The port side of a gas sampler's frame hangs under a boat's flat payload ledge and ties three cross members together. With x aft from the middle of the ledge's opening and y out from the centre line, M6 bolts come through at x ±198, y 208, and 12 mm washers of other screws stand under the ledge at x ±80, y 208; the opening's edge is at y 196 and the ledge ends at y 243. The cross members are 50 mm wide and 3 mm thick, centred at x −232, 80 and 337, and the deck's lining, past which the frame is lifted into place, begins at x 368. This side takes up to 49 N, at worst all at the last member; spray is constant, the frame should come off in one piece, and four are needed a year.

An angle gives a flat face to bolt up and an upright web for stiffness. I saw it from 25 × 25 × 3 mm aluminium 6061-T6, drill it, weld it to the cross members and anodise the whole frame.

It is 619 mm long, from the front edge of the first member to the rear edge of the last, and passes the lining's edge with 6 mm to spare. The flange lies against the ledge from its edge at 196 mm out to 221 mm. The web hangs down at its outer side, so the cross members fit between the webs and under the flanges.

Two 6.6 mm holes take the M6 bolts. Two 13 mm holes let the rail pass over the washers and lie flat.

The worst load is 49 N on an overhang of 139 mm, or 6.8 N m. With a section modulus of about 465 mm³ that is 15 MPa, small even beside a weld.

The model, in FreeCAD:

```python
"""Port rail, drawn upside down: x points forward from the middle of the ledge's opening, y inboard from the heel (221 out from the centre line), z down from the ledge's underside."""

import FreeCAD as App
import Part
from FreeCAD import Vector

BOLT_Y, HOOP_X, BOLT_X = 208, 80, 198  # the ledge's eight M6 holes
FLAT_T, RAIL, RAIL_Y, BAR_W = 3, 25, 221, 50
FRONT_BAR_X, LINK_SPACING = -232, 257
PIVOT_XS = (HOOP_X, HOOP_X + LINK_SPACING)
RAIL_ENDS = (FRONT_BAR_X - BAR_W / 2, PIVOT_XS[1] + BAR_W / 2)
CLEAR_6 = 6.6
WASHER_WAY = 13
SIDES = (1, -1)  # starboard, port; or stern, bow


def angle_bar(leg, first, last, flange_holes):
    """Equal angle along x with its heel on the axis: the flange runs toward +y, the web toward +z. Holes are (x, distance from the heel, diameter)."""
    outline = [(0, 0), (leg, 0), (leg, FLAT_T), (FLAT_T, FLAT_T), (FLAT_T, leg), (0, leg), (0, 0)]
    profile = Part.Face(Part.makePolygon([Vector(first, y, z) for y, z in outline]))
    bar = profile.extrude(Vector(last - first, 0, 0))
    holes = [Part.makeCylinder(d / 2, FLAT_T + 2, Vector(x, y, -1)) for x, y, d in flange_holes]
    return bar.cut(holes)


def rail_sizes(side):
    return (RAIL, *sorted(side * x for x in RAIL_ENDS), [(end * x, RAIL_Y - BOLT_Y, d) for end in SIDES for x, d in ((BOLT_X, CLEAR_6), (HOOP_X, WASHER_WAY))])


result = angle_bar(*rail_sizes(-1))
Part.show(result)
```
